- A removable partition between an air spring's chamber and the surge tank below it. Air may cross only through a damping capillary.
- Datum: the centre of the housing's floor, z = 0 at its upper face. The floor has a mouth of 64 mm diameter and four M5 threads at 39 mm radius, 90° apart, which run through into the tank. A 1 mm gasket is squeezed to 0.8 mm between the floor and this part.
- The capillary is 60 mm long and hangs down from a hollow M6 screw, whose hexagon head is 10 mm across flats and 5 mm high. Its place within the mouth is free.
- Above, a piston's well of 32 mm diameter comes down on the axis to z = 7.5. There it can swing 4.2 mm to any side, which dips its edge by 0.5 mm.
- For service the part leaves upward through a 100 mm bore, past a socket that stands 8 mm into it.
- Pressure: 0.7 MPa on either side alone, if the other fills or vents first.
- Dry air, 5 to 40 °C; 400 a year.

The space under the well decides the thickness. From the gasket at 0.8 mm to the well at 7.5 mm there is 6.7 mm; a 5 mm disc leaves 1.7 mm free, or 1.2 mm under a well that has swung. It also gives the M6 capillary screw three turns of thread, below the 2 mm relief under its head.

Full pressure over the mouth is 0.7 MPa × 3,217 mm² = 2.25 kN. From above, the disc bends across the mouth: 1.24 × 0.7 × (32 / 5)² gives about 36 MPa, easy for 6061-T6. From below, each of the four M5 screws holds about 0.56 kN.

The diameter is 90 mm. The socket leaves 92 mm of the bore, so the disc still passes out, while its edge lies outside the screw heads.

The capillary's thread sits at x = 19, y = −19, which is 26.9 mm off centre. There the hexagon clears the descending well by 5 mm, or by 0.9 mm if the well has swung toward it, and the thread still opens into the mouth.

The disc is laser cut, then drilled 5.5 mm for the screws and tapped. The four screws and the capillary's screw go in with thread sealant, since air could otherwise pass along their threads into the tank.

The part in CadQuery (millimetres):

```python
"""Baffle. Its origin is the centre of its underside, 0.8 above the floor's upper face."""

import cadquery as cq

BAFFLE_D = 90
BAFFLE_T = 5
BAFFLE_SCREW, BAFFLE_SCREWS, BAFFLE_SCREW_R = 5, 4, 39
ORIFICE_X, ORIFICE_Y = 19, -19
JET_THREAD = 6
CLEAR = {3: 3.4, 4: 4.5, 5: 5.5, 6: 6.6, 8: 9}

baffle = (
    cq.Workplane("XY")
    .circle(BAFFLE_D / 2)
    .extrude(BAFFLE_T)
    .faces(">Z")
    .workplane(origin=(0, 0, BAFFLE_T))
    .pushPoints([(ORIFICE_X, ORIFICE_Y)])
    .hole(JET_THREAD)
    .faces(">Z")
    .workplane(origin=(0, 0, BAFFLE_T))
    .polarArray(BAFFLE_SCREW_R, 0, 360, BAFFLE_SCREWS)
    .hole(CLEAR[BAFFLE_SCREW])
)

result = baffle
```
